This cover closes the lower left side of a hospital robot, over a drive wheel. Sizes: outward from the centre plane, forward from the axle, up from the floor.

- Above it, from 368.5 up, is a side panel 298 out. The panel's front corner has a 150 mm radius about a point 148 out, 226 forward.
- The rear cover begins 148.5 behind the axle; at the sides it draws in by 33 from 150 up down to its foot, at 45.
- The front cover begins 287 forward. The bumper, below 172, begins 301 forward and can be pushed back 12.
- The wheel is 200 mm across, its outer face 245 out.
- A laser scanner on the centre plane, 316 forward, sweeps 240 degrees at 190 up; keep 15 mm free above and below its beam.
- It hangs on three pegs under the deck by a rib glued inside its top edge. Two thumb screws from below hold it to the floor plate by blocks glued inside it, 128 behind the axle and 200 forward. A strip 8 mm thick is glued in just under the scanner's opening.
- Feet and trolleys will knock it; it is wiped daily and taken off for service.
- 30 a year.

The shape curves two ways at the front corner, which bent sheet cannot follow, and thirty a year do not justify an injection mould. It is vacuum formed in ABS with a 3 mm skin, then trimmed on a router. ABS takes knocks and wiping.

The side draws in by 33 mm toward the foot to meet the rear cover, through a 90 mm radius at the knee that also forms easily. At the foot its inner face is still 17 mm from the wheel. Its edges stop 1 mm short of the covers round it. The bumper begins 15 mm ahead of its front edge, which leaves room for the bumper's travel.

The scanner looks 30 degrees behind square, so its last beam leaves the side 316 - 298 x tan 30° = 144 mm ahead of the axle. The slot starts at 110 mm, 34 mm behind that, and runs out through the front edge. It is 40 mm high, from 172 to 212, which leaves 18 mm below the beam and 22 mm above. Below the slot the front end would hang free; the glued strip stiffens it, and the front block ties it to the floor plate.

The slot starts no further back because fingers could then reach the turning wheel. At 172 up the tyre comes √(100² - 72²) = 69 mm forward, only 50 mm behind the skin, and a slot from 62 mm would overlap it by 7 mm. From 110 mm the slot stays 41 mm ahead of the tyre at that height, and the rear edge of the scanner's shelf, which stands up to 214 at 88 mm forward, screens the wheel.

The part in FreeCAD (millimetres):

```python
"""Left skirt."""

import math
import FreeCAD as App
import Part
from FreeCAD import Vector

SKIN = 3
HALF_W = 298
HALF_L = 390
BUMPER_PROUD = 14
FRONT = HALF_L - BUMPER_PROUD  # of the fixed body
FRONT_R = 150
FRONT_X, FRONT_Y = HALF_W - FRONT_R, FRONT - FRONT_R
SEAM_Y, SEAM = -148, 1
FOOT_Z = 45
WAIST_Z = 368
SLOT_Y, SLOT_Z = 110, (172, 212)  # the main laser looks out through this slot; it starts ahead of the wheel, out of fingers' reach
NOSE_Y = 286
KNEE_Z, KNEE_R, SIDE_TAPER = 150, 90, 33


def skirt_line(wall=0.0):
    """Foot, three points of the knee's arc, and waist of the skirt's section at the side."""
    slope = SIDE_TAPER / (KNEE_Z - FOOT_Z)
    lean = math.atan(slope)
    knee = KNEE_Z + wall * math.tan(lean / 2)
    radius = KNEE_R - wall
    center = Vector(HALF_W - KNEE_R, FRONT_Y, KNEE_Z + KNEE_R * math.tan(lean / 2))
    foot = Vector(HALF_W - wall - slope * (knee - FOOT_Z), FRONT_Y, FOOT_Z)
    arc = [center + Vector(radius * math.cos(a), 0, -radius * math.sin(a)) for a in (lean, lean / 2, 0)]
    waist = Vector(HALF_W - wall, FRONT_Y, WAIST_Z - SEAM / 2)
    return [foot] + arc + [waist]


def skirt_profile():
    """The skin's section at the side, at the centre of the front corner."""
    outer, inner = skirt_line(), skirt_line(SKIN)
    edges = [
        Part.LineSegment(outer[0], outer[1]).toShape(),
        Part.Arc(outer[1], outer[2], outer[3]).toShape(),
        Part.LineSegment(outer[3], outer[4]).toShape(),
        Part.LineSegment(outer[4], inner[4]).toShape(),
        Part.LineSegment(inner[4], inner[3]).toShape(),
        Part.Arc(inner[3], inner[2], inner[1]).toShape(),
        Part.LineSegment(inner[1], inner[0]).toShape(),
        Part.LineSegment(inner[0], outer[0]).toShape(),
    ]
    return Part.Face(Part.Wire(edges))


def side_skirt():
    """The right skirt, from the rear seam forward to the nose."""
    profile = skirt_profile()
    side = profile.extrude(Vector(0, SEAM_Y + SEAM / 2 - FRONT_Y, 0))
    corner = profile.revolve(Vector(FRONT_X, FRONT_Y, 0), Vector(0, 0, 1), 90)
    skirt = side.fuse(corner).removeSplitter()

    depth = HALF_W + 1 - FRONT_X
    skirt = skirt.common(Part.makeBox(depth, NOSE_Y - SEAM_Y, WAIST_Z, Vector(FRONT_X, SEAM_Y, 0)))

    slot = Part.makeBox(depth, HALF_L - SLOT_Y, SLOT_Z[1] - SLOT_Z[0], Vector(FRONT_X, SLOT_Y, SLOT_Z[0]))
    slot = slot.makeFillet(6, [e for e in slot.Edges if e.BoundBox.XLength > 1])
    return skirt.cut(slot)


result = side_skirt().mirror(Vector(0, 0, 0), Vector(1, 0, 0))
Part.show(result)
```
